A laboratory heating bath, about 80 N when full, is pushed 200 mm to the right by hand on a glass-filled PBT slide, and two rails on the machine's flat aluminium deck must carry and guide it; 6,000 rails are needed a year. Measured inward from the right edge of the machine's base, the slide's grooves reach from 4.5 to 234 mm when the bath is home; each is 14.8 mm wide at its mouth and 14.5 mm at its roof, which must run 6 mm above the deck. Water, bath oil, ethanol and acetone get spilt here, nobody will grease the rails, and the slide must still rest on them at the end of its travel, where a leg on the bench takes part of the weight.

Acetal slides on filled PBT without grease and stands the spilt solvents. The rail has one plain section, so it is sawn from 14 x 6 mm bar and drilled, with no mould to pay for.

The 6 mm height sets the slide's level. The 14 mm width leaves at least 0.25 mm on each side in the groove, enough to run freely and still steer the bath.

The rail is 215 mm long and ends 6 mm inside the base's edge, 1.5 mm short of the groove's closed end. With the bath pushed out 200 mm, 28 mm of rail is still under the slide. Even all 80 N, spread over two such lengths, would press with 80 / (2 x 28 x 14) = 0.1 MPa, which is very little for acetal.

Two M4 countersunk screws hold it down, with heads 0.3 mm below the running face, so that they can't scrape the slide.

The model, in OpenSCAD:

```openscad
// Bath rail. x runs to the right, with the right edge of the machine's base
// at x = 296; y = 0 is the rail's own middle, and z = 0 is the deck.

$fn = 96;

eps = 0.5;

RAIL_FROM = 75;
RAIL_TO = 290;
RAIL_W = 14;
RAIL_H = 6;
RAIL_SCREWS = [90, 270];

SCREW_D = 4.5;
COUNTERSINK = 9.6;

// A countersunk through hole, down from the top of the rail.
module screw_hole(d, countersink) {
    r = d / 2;
    sink = countersink / 2 - r;

    translate([0, 0, -eps])
        cylinder(r = r, h = RAIL_H + 2 * eps);
    translate([0, 0, RAIL_H - sink])
        cylinder(r1 = r, r2 = countersink / 2 + eps, h = sink + eps);
}

difference() {
    translate([RAIL_FROM, -RAIL_W / 2, 0])
        cube([RAIL_TO - RAIL_FROM, RAIL_W, RAIL_H]);

    for (x = RAIL_SCREWS)
        translate([x, 0, 0])
            screw_hole(SCREW_D, COUNTERSINK);
}
```
